- Scrubbing surface of one half of a pool robot's brush. Heights in mm along the axis from the outer face of the core's flange.
- It slides on a PP core: 54 across at height 2.5, tapering 0.5° per side up to 126.5. Four keys at the foot, 3 wide and 20 long, stand 1.4 proud. The flange is 63 across and 2.5 thick.
- A cap 54 across closes the core from 126.5 to 129. The other half of the brush mirrors this one about height 131.5; little floor should stay unbrushed between them.
- The chassis arches over it at radius 50.
- The floor lies 48 from the axis, and the robot must keep standing on its tracks.
- 51 rpm; up to 3.8 N m in a jam.
- Tile and liner, which it must not scratch; chlorine.
- 60,000 a year.

Scrubbing a liner without scratches calls for a soft material that chlorine doesn't harm: plasticised PVC, injection moulded as one sleeve with fins.

The tube is 60 mm across, 2.3 mm thick at the flange and 3.6 mm from height 73.5 up to the lip, and carries 22 fins. They reach a radius of 48.5 mm, which leaves 1.5 mm to the arch and lets the floor bend each by 0.5 mm. Longer fins would lift the robot, since draft makes them thick: 3.3 mm at the root, 2.6 mm at the tip. They are drafted by 0.55° both ways from a parting at height 73.5, for a simple two-part mould, so over the last 19 mm at the outer end they only just clear the floor.

Tips and roots are rounded by 1.2 mm against tearing, and the fins' ends slope. Four slots take the core's keys. In a jam each carries about 3.8 N m / 27 mm / 4 = 35 N.

A lip reaches 2 mm over the cap, so the gap between the two halves' tubes is only 6 mm. At the floor it is wider, since the tips draw back to 48 mm at 0.5 mm / tan 0.55° = 52 mm from the parting. With the parting in the middle, at height 65.5, that would be height 117.6, and a strip of 2 x (131.5 - 117.6) = 28 mm would stay unbrushed. That is too much.

So the parting lies 8 mm nearer the inner end, and the fins slope by only 1 mm there: a slope of 4 mm would take the tips off the floor at height 122.6. The fins touch the floor over the same 104 mm as with a parting in the middle, and lift the robot no more. They reach it up to height 73.5 + 52 = 125.5, and the strip is 2 x (131.5 - 125.5) = 12 mm. In return they clear the floor over 19 mm at the outer end, instead of 11 mm.

The model, in CadQuery:

```python
"""Brush sleeve."""

import math
import cadquery as cq


def tan(degrees):
    return math.tan(math.radians(degrees))


WALL = 2.5
DRAFT = 0.6
BRUSH_R = 48.5
FINS = 22
FIN_T, FIN_ROUND, FIN_SLOPES = (3.3, 2.6), 1.2, (5.5, 1)  # thick at root and tip; the slopes of the outer and the inner end
FIN_PARTING = 73.5  # drafted both ways from here, nearer the inner end, so that little floor stays unbrushed between the halves
BRUSH_X = (2.5, 131.5)
CORE_D = 54
SLEEVE_D = 60
SLEEVE_LIP = 2


def pin(z, d, length, draft=DRAFT):
    """A round hole or peg, d across where it starts, that narrows on its way."""
    return cq.Workplane(obj=cq.Solid.makeCone(d / 2, d / 2 - length * tan(draft), length, cq.Vector(0, 0, z)))


def boss(z, d, length):
    """A boss, d across at its top, that widens on its way to the wall."""
    return pin(z, d, length, -DRAFT)


def make_brush_sleeve():
    """Its lip reaches over the brush's end, so that the tubes of the two halves end 6 mm apart."""
    z0, seat = WALL, BRUSH_X[1] - BRUSH_X[0] - WALL
    z1, root, knee = seat + SLEEVE_LIP, SLEEVE_D / 2, BRUSH_R - 1.3
    star = (
        cq.Sketch()
        .circle(root)
        .parray(0, 180 / FINS, 360, FINS)
        .polygon([
            (root - 1, -FIN_T[0] / 2),
            (BRUSH_R, -FIN_T[1] / 2),
            (BRUSH_R, FIN_T[1] / 2),
            (root - 1, FIN_T[0] / 2),
            (root - 1, -FIN_T[0] / 2),
        ])
        .reset()
        .clean()
        .vertices()
        .filter(lambda v: abs(v.Center().y) > 0.1)
        .fillet(FIN_ROUND)
        .reset()
    )
    sleeve = (
        cq.Workplane("XY", origin=(0, 0, FIN_PARTING))
        .placeSketch(star)
        .extrude(FIN_PARTING - z0 + 1, taper=0.55)  # past both ends, which are trimmed next
        .mirror("XY", (0, 0, FIN_PARTING), union=True)
    )

    # the fins' ends slope, and round into their tips
    outer, inner = z0 + FIN_SLOPES[0], z1 - FIN_SLOPES[1]
    fin = (
        cq.Sketch()
        .polygon([
            (0, z0),
            (root + 1.5, z0),
            (knee, outer),
            (BRUSH_R + 2, outer + 8),
            (BRUSH_R + 2, inner - 8),
            (knee, inner),
            (root + 1.5, z1),
            (0, z1),
            (0, z0),
        ])
        .vertices()
        .filter(lambda v: abs(v.Center().x - knee) < 0.1)
        .fillet(4)
        .reset()
    )
    sleeve = sleeve.intersect(cq.Workplane("XZ").placeSketch(fin).revolve(360, (0, 0, 0), (0, 1, 0)))

    sleeve = sleeve.cut(pin(z0, CORE_D - 0.06, z1 - z0, 0.5)).cut(boss(seat, CORE_D + 1, SLEEVE_LIP))
    pockets = (
        cq.Workplane("XY", origin=(0, 0, z0))
        .polarArray(CORE_D / 2 - 0.6, 0, 360, 4)
        .rect(4.1, 3.1)
        .extrude(21, taper=DRAFT)
    )
    return sleeve.cut(pockets)


result = make_brush_sleeve()
```
